A push rod in each fork of a pallet truck ends in an eye. Between eye and rod sits a hexagon adjuster that sets the rod's length. This part joins the eye to the adjuster. Distances are from the eye pin's centre along the rod.

- The eye's neck ends at 30 with a flat face, 20 high and 40 wide. The part must not stand above or below the neck.
- The adjuster is tapped M20 × 1.5, with 38 of full thread. Its face is normally at 60 and moves 6 either way in use.
- A lock nut, 10 thick, sits between neck and adjuster.
- Thrust: 30 kN, repeated at every lift.
- It must not turn in the eye.
- Indoor truck; 400 parts a year.

Neck height and thread both call for 20 mm, so the part is a plain stud cut from 20 mm bright bar, threaded M20 × 1.5 over its full length.

Its length follows from the adjuster's travel. At 60 mm the stud ends at 90. With the adjuster farthest out, about 24 mm of thread is still engaged, more than one diameter. With it closest in, the stud stays 2 mm short of the end of the full thread, and the lock nut has 18 mm of space between the weld and the adjuster.

The 30 kN thrust over the thread's core of about 259 mm² is 116 MPa before any bending. I use 42CrMo4 for the reserve that bending and repeated lifts ask for; the price is preheating when the stud is welded to the eye.

The free end has a 1.2 mm chamfer to start the thread. The other has a bevel of 6 mm × 45° all round for the weld. A square end, as parted, won't do: against the flat neck a weld reaches only its rim, and 2 mm of depth there gives about 113 mm², less than half the thread's core. Filled with weld, the bevel gives about 264 mm², and it takes 6 of the 24 mm between neck and adjuster; the weld is dressed flush above and below the neck.

CAD program (CadQuery, mm):

```python
"""Rod stud. z = 0 is the end welded to the eye's neck, 30 from the eye pin's centre; the stud runs toward -z, into the adjuster."""

import cadquery as cq

ROD_THREAD = 20
STUD_L = 60
WELD_BEVEL = 6  # at 45 degrees; filled with weld, it matches the thread's core area

stud = (
    cq.Workplane("XY")
    .circle(ROD_THREAD / 2)
    .extrude(-STUD_L)
    .faces("<Z")
    .chamfer(1.2)
    .faces(">Z")
    .chamfer(WELD_BEVEL)
)

result = stud
```
